- A local support under the edge of a steel floor, where people step in.
- Welded to the inner face of a base tube 282 mm high, whose top edge is rounded to 10 mm.
- The 5 mm floor plate lies flush with the tube's top, with a 1 mm gap between them. It rests on this part, unscrewed.
- Load: one foot, 1,000 N, at worst at the tip farthest from the tube.
- Sits indoors, under cutting dust, and is painted with the base.
- Six in each cell, 150 a year.

One foot at the tip is a bending load on a short shelf, and the shelf needs a leg to weld. Angle bar, 40 x 40 x 4 mm in S235, gives both from one saw cut. Each piece is 140 mm long.

The 1,000 N acts 36 mm from the root: 36,000 N mm over 140 x 4²/6 = 373 mm³ is 96 N/mm², well under yield. The floor laps the shelf by 39 mm.

The other leg hangs down the tube. With the shelf 5 mm below the tube's top, that leg ends 45 mm down, well past the rounded edge, so its lower weld lies on flat metal. The heel at the top takes no bead: the tube curves away from it there, and a bead would lift the floor. The lower weld alone would be bent open at its root, so the leg is also welded up both ends, 30 mm each with a 2.5 mm throat. These two carry the foot by themselves: 1,000 N x 40 mm over 2 x 2.5 x 30²/6 = 750 mm³ is 53 N/mm². No holes are needed.

The part in FreeCAD (millimetres):

```python
"""Short ledge. It carries the floor's edge at a doorway, and is drawn upside down: y runs inward from the tube's inner face, and z down from the shelf's top."""

import FreeCAD as App
import Part
from FreeCAD import Vector

LEDGE = 40
LEDGE_T = 4
SHORT_LEDGE = 140

length = SHORT_LEDGE
w = LEDGE
h = LEDGE
wall = LEDGE_T

points = [(0, 0), (w, 0), (w, wall), (wall, wall), (wall, h), (0, h), (0, 0)]
profile = Part.Face(Part.makePolygon([Vector(-length / 2, y, z) for y, z in points]))
angle = profile.extrude(Vector(length, 0, 0))

result = angle
Part.show(result)
```
